Wanted: the end piece of a vertical thruster, between its motor housing and its impeller. It carries the shaft's thrust and keeps sea water out of the oil.

Datum is the joint with the housing, positive towards the impeller.

- Housing: 140 across, bore 108, room for a spigot 22 deep. Four M6 threads on a 122 circle.
- Impeller hub: 70 across, its face at 110.
- On the shaft: a water-wetted bush, 40 outside, from 105 to 85; a face seal in a 48 bore from 75 to 27, its fixed ring filling the bore from 75 to 65; two bearings, 52 × 15, from 25 to −5, held by a ring with four M5 on a 70 circle.
- Thrust is 380 N either way. The oil stays within 0.5 bar of the sea.
- The thruster is filled standing with its shaft up, and air must not stay round the seal.

Six a year.

Everything here is round and shares one axis, so the cone is turned from 6061. Outside, an arc leads the flow from the 140 mm housing down to the 70 mm hub, with 5 mm left between cone and hub.

The bearing seat and the 22 mm spigot with its O-ring groove are cut from the same end, which keeps shaft and housing in line. The 48 mm seal bore is smaller than the 52 mm bearing seat, so the bearings stop on a shoulder that takes thrust one way. The bolted ring takes it the other way. The bush has its own 20 mm deep seat at the tip.

Four M6 screws hold the cone. Their heads sit 35 mm from the joint in slots milled into the arc, open to the outside for the key. A sunk M8 bleed port enters the seal's chamber 61 mm from the joint, so the air trapped there can leave during filling.

The part in build123d (millimetres):

```python
"""Lift cone. z = 0 is the joint with the housing and z rises into the housing, so the brief's places change sign here."""

import math
from types import SimpleNamespace
from build123d import *

PITCH = {3: 0.5, 4: 0.7, 5: 0.8, 6: 1, 8: 1.25, 10: 1.5, 12: 1.75, 16: 1.5, 30: 2, 36: 2}  # M16, M30 and M36 are fine threads
CLEAR = {3: 3.4, 4: 4.5, 5: 5.5, 6: 6.6, 8: 9, 10: 11, 12: 13.5}
LIFT = SimpleNamespace(r=70, length=250, bore=108, stator=(28, 128), rotor_d=64, web=138, nose=105, bolt_r=61, bolt=6, bolts=4, seat=35, wire_r=38)
SEAL_D = 48
WATER_BUSH_D = 40
SEAL_Z = 30
BEARING_Z = 80
SPIGOT = 22
RETAINER_R = 35
BEARING_6205 = (25, 52, 15, 33.6)
HUB_D = 70
GROOVE = 4
GROOVE_DEPTH = 2.35
BLEEDER_Z = 44
PLUG_SEAT_D = 15
PLUG_SINK = 6
DOWN = (Align.CENTER, Align.CENTER, Align.MAX)


def outline(*points, plane=Plane.XY):
    """A closed sketch through (u, v) points; (u, v, radius) arrives on an arc, clockwise if the radius is positive."""
    with BuildSketch(plane) as sketch:
        with BuildLine():
            pairs = zip(points, points[1:] + points[:1])
            add([RadiusArc(a[:2], b[:2], b[2], mode=Mode.PRIVATE) if len(b) > 2 else Edge.make_line(a[:2], b[:2]) for a, b in pairs])
        make_face()
    return sketch.sketch


def turn(*points):
    """Revolves an outline of (radius, z) points about Z."""
    revolve(outline(*points, plane=Plane.XZ), Axis.Z)


def groove(r, z, width=GROOVE, depth=GROOVE_DEPTH):
    """Points of an O-ring groove that starts at z in the radius r, in rising z."""
    return [(r, z), (r - depth, z), (r - depth, z + width), (r, z + width)]


def hole(d, depth):
    """A hole down from each current location."""
    Cylinder(d / 2, depth, align=DOWN, mode=Mode.SUBTRACT)


def tapped(d, depth):
    """A blind metric thread, its tap drill three pitches deeper."""
    hole(d, depth)
    hole(round(d - PITCH[d], 1), depth + 3 * PITCH[d])


def circle_of(count, r, z, first=0.0, flip=False):
    """Places on a bolt circle, looking up or down Z."""
    return [Rot(0, 0, first + 360 * k / count) * Pos(r, 0, z) * Rot(180 * flip, 0, 0) for k in range(count)]


def radial(angle, r, z):
    """A place on a cylinder about Z, looking outward."""
    return Rot(0, 0, angle) * Pos(r, 0, z) * Rot(0, 90, 0)


def arc_through(dr, dz):
    """Radius of the arc that leaves a cylinder smoothly and falls dr over dz."""
    return (dr ** 2 + dz ** 2) / (2 * dr)


def cone_bolts(m, z, flip=True):
    return circle_of(m.bolts, m.bolt_r, z, 180 / m.bolts, flip)


def oil_port(depth):
    """The sunk seat and M8 thread of an oil plug, drilled through to the oil."""
    hole(PLUG_SEAT_D, PLUG_SINK)
    hole(8, PLUG_SINK + 12)
    hole(6.8, depth)


def cone_arc(m):
    return arc_through(m.r - HUB_D / 2, m.nose - 10)


def bleeder(m):
    """Where the air leaves the seal's chamber while a thruster is filled, standing with its shaft up."""
    z, arc = BLEEDER_Z - m.nose, cone_arc(m)
    seat = math.floor(m.r - arc + math.sqrt(arc ** 2 - (z + 10 - PLUG_SEAT_D / 2) ** 2) - 0.5)
    return radial(90, seat + PLUG_SINK, z)


def spigot_line(m):
    """The sealed spigot that enters a motor housing, in rising z from its shoulder."""
    r = m.bore / 2 - 0.03
    return [(r, 0), *groove(r, 9), (r, SPIGOT - 2), (r - 1, SPIGOT)]


m = LIFT

tip, seat = -m.nose, BEARING_6205[1] / 2
floor = tip + BEARING_Z + 2 * BEARING_6205[2]
with BuildPart() as part:
    turn((WATER_BUSH_D / 2 + 0.5, tip), (HUB_D / 2, tip), (m.r, -10, -cone_arc(m)), (m.r, 0), *spigot_line(m), (m.bore / 2 - 8, SPIGOT), (m.bore / 2 - 8, floor),
         (seat + 0.5, floor), (seat, floor - 0.5), (seat, tip + BEARING_Z), (SEAL_D / 2, tip + BEARING_Z), (SEAL_D / 2, tip + SEAL_Z), (18, tip + SEAL_Z),
         (18, tip + 20), (WATER_BUSH_D / 2, tip + 20), (WATER_BUSH_D / 2, tip + 0.5))
    with Locations(*cone_bolts(m, tip)):
        hole(CLEAR[m.bolt], m.nose)
    with BuildSketch(Plane.XY.offset(-m.seat)):
        with PolarLocations(m.bolt_r + 15, m.bolts, 180 / m.bolts):
            SlotCenterToCenter(30, 2 * m.bolt - 1)
    extrude(amount=-m.nose, mode=Mode.SUBTRACT)
    with Locations(*circle_of(4, RETAINER_R, floor)):
        tapped(5, 12)
    with Locations(bleeder(m) * Pos(0, 0, PLUG_SEAT_D)):
        hole(PLUG_SEAT_D, PLUG_SEAT_D + 1)
    with Locations(bleeder(m)):
        oil_port(bleeder(m).position.Y - SEAL_D / 2 + 3)

result = part.part
```
